Needed: 300 seals a year for the lid of a small electronics box that is opened now and then for trimming.

- The seal lies in a groove 1.5 mm wide and 0.9 mm deep. A flat lid closes on the groove's rim, metal to metal.
- Corners of the groove's centre line, in mm from the middle of the box: (−18.5, −21), (−13.7, −21), (−13.7, −26.2), (−9.8, −26.2), (−9.8, −34), (13.7, −34), (13.7, −29.7), (18.5, −29.7), then the same eight turned half round. Every corner is rounded to 1.8 mm on the centre line.
- It keeps dust in and wiping alcohol out, at 10 to 40 °C and with no pressure difference.
- It must lie in the groove by itself while the lid is put on.

Sixteen corners of 1.8 mm radius rule out straight cord: it would spring out of the groove before the lid is on, and it would need a splice. I mould the seal as a closed loop in the groove's own shape, so that it lies there unstrained.

The section is round, 1.2 mm across. In a 0.9 mm groove that is a squeeze of 0.3/1.2 = 25%, enough for a static face seal without a heavy lid load. The cord's area is 1.13 mm² against 1.35 mm² of groove, so it fills 84% and has room to bulge while the lid still seats on metal.

NBR suits this temperature range and brief contact with alcohol. The mould parts at the cord's middle, which makes a simple two-plate tool.

CAD program (build123d, mm):

```python
"""Lid seal. Moulded to the groove's shape."""

from build123d import *

SEAL_PATH = [(-18.5, -21), (-13.7, -21), (-13.7, -26.2), (-9.8, -26.2), (-9.8, -34), (13.7, -34), (13.7, -29.7), (18.5, -29.7)]
SEAL_R, SEAL_CORD = 1.8, 1.2


def both_ends(points):
    """The points, and the same turned half round the case's middle."""
    return [*points, *((-x, -y) for x, y in points)]


def rounded(corners, left_r, right_r):
    """An anticlockwise outline, with one radius where it turns left and another where it turns right."""
    points = [Vector(c) for c in corners]
    turns = [(b - a).cross(c - b).Z for a, b, c in zip(points[-1:] + points, points, points[1:] + points[:1])]
    with BuildSketch(mode=Mode.PRIVATE) as outline:
        Polygon(*corners, align=None)
        for point, turn in zip(points, turns):
            fillet(outline.vertices().sort_by_distance(point)[0], left_r if turn > 0 else right_r)
    return outline.face()


def seal_line():
    return rounded(both_ends(SEAL_PATH), SEAL_R, SEAL_R)


path = seal_line().outer_wire()
with BuildPart() as seal:
    with BuildSketch(Plane(path @ 0, z_dir=path % 0)):
        Circle(SEAL_CORD / 2)
    sweep(path=path)

result = seal.part
```
